A sheet router's vacuum table rests on members that cross its welded steel bed. This is one of them; 600 are needed a year.

- It is welded between two side tubes whose inner faces are 1260 mm apart, with its top flush with theirs.
- Datum: middle of the top face. One or two table plates rest on it. Their M6 screws come down 20 mm either side of the centreline, at 190 and 560 mm left and right.
- Stringers 80 mm deep butt against its side faces, 260 mm left and right, with their tops flush.
- M4 screws hold cable clips underneath, on the centreline at 170 and 510 mm left and right.
- Load: 500 N of stock, spread along it. Sag up to 0.1 mm.
- The bed is stress-relieved in a furnace after welding.

The member has to span 1260 mm, stay straight and take threads from above and below. A sawn 80 × 80 × 6 tube in S235 does this and welds directly to the bed. Its depth matches the stringers, so they are flush above and below. Its corners are rounded to 10 mm, which leaves 60 mm of flat: the stringers' top and bottom walls meet the rounding across a groove, 0.8 mm wide at the root and 10 mm at the surface, which the weld fills.

Under 500 N spread over the span it sags about 0.04 mm (I = 1.52 × 10⁶ mm⁴), less than half of what is allowed. The 6 mm wall gives an M6 screw six turns, so no nuts or inserts are needed inside a closed tube.

There are eight M6 threads on top and four M4 threads underneath. They are made after welding and the furnace, because heat would move them. The side tubes and the welds close both ends, so a 6 mm hole in the middle of the underside lets air out during welding and in the furnace. The side tubes' corners are rounded to 15 mm, so the top wall ends 3 mm short of them at its inner face and 15 mm at its outer; the weld has to fill this. All welds on top are ground flush, because the table plates lie over them.

The part in CadQuery (millimetres):

```python
"""Bearer. X runs along it and Z up; the origin is the middle of the tube, 40 below the middle of its top face."""

import cadquery as cq

VENT_D = 6  # in the underside of each tube that is welded shut
BED_W = 1460
SIDE_TUBE_W = 100
CROSS_TUBE_W = 80
CROSS_TUBE_H = 80
CROSS_TUBE_WALL = 6
CROSS_TUBE_R = 10
CROSS_L = BED_W - 2 * SIDE_TUBE_W
GRID_SCREW_XS = (-560, -190, 190, 560)
GRID_SCREW_INSET = 20
GRID_SCREW_D = 6
BEARER_CLIP_XS = (-510, -170, 170, 510)  # cable clips, along the underside
BEARER_CLIP_D = 4

GRID_THREADS = [(x, y) for x in GRID_SCREW_XS for y in (-GRID_SCREW_INSET, GRID_SCREW_INSET)]
CLIP_THREADS = [(x, 0) for x in BEARER_CLIP_XS]

bore = (
    cq.Workplane("XY")
    .box(CROSS_L, CROSS_TUBE_W - 2 * CROSS_TUBE_WALL, CROSS_TUBE_H - 2 * CROSS_TUBE_WALL)
    .edges("|X")
    .fillet(CROSS_TUBE_R - CROSS_TUBE_WALL)
)
tube = (
    cq.Workplane("XY")
    .box(CROSS_L, CROSS_TUBE_W, CROSS_TUBE_H)
    .edges("|X")
    .fillet(CROSS_TUBE_R)
    .cut(bore)
)

# Each hole is cut from the middle of the tube out through one wall
result = (
    tube
    # Lets air and steam out of a level tube while it is welded and stress-relieved
    .pushPoints([(0, 0)])
    .circle(VENT_D / 2)
    .cutBlind(-CROSS_TUBE_H / 2)
    .pushPoints(GRID_THREADS)
    .circle(GRID_SCREW_D / 2)
    .cutBlind(CROSS_TUBE_H / 2)
    .pushPoints(CLIP_THREADS)
    .circle(BEARER_CLIP_D / 2)
    .cutBlind(-CROSS_TUBE_H / 2)
)
```
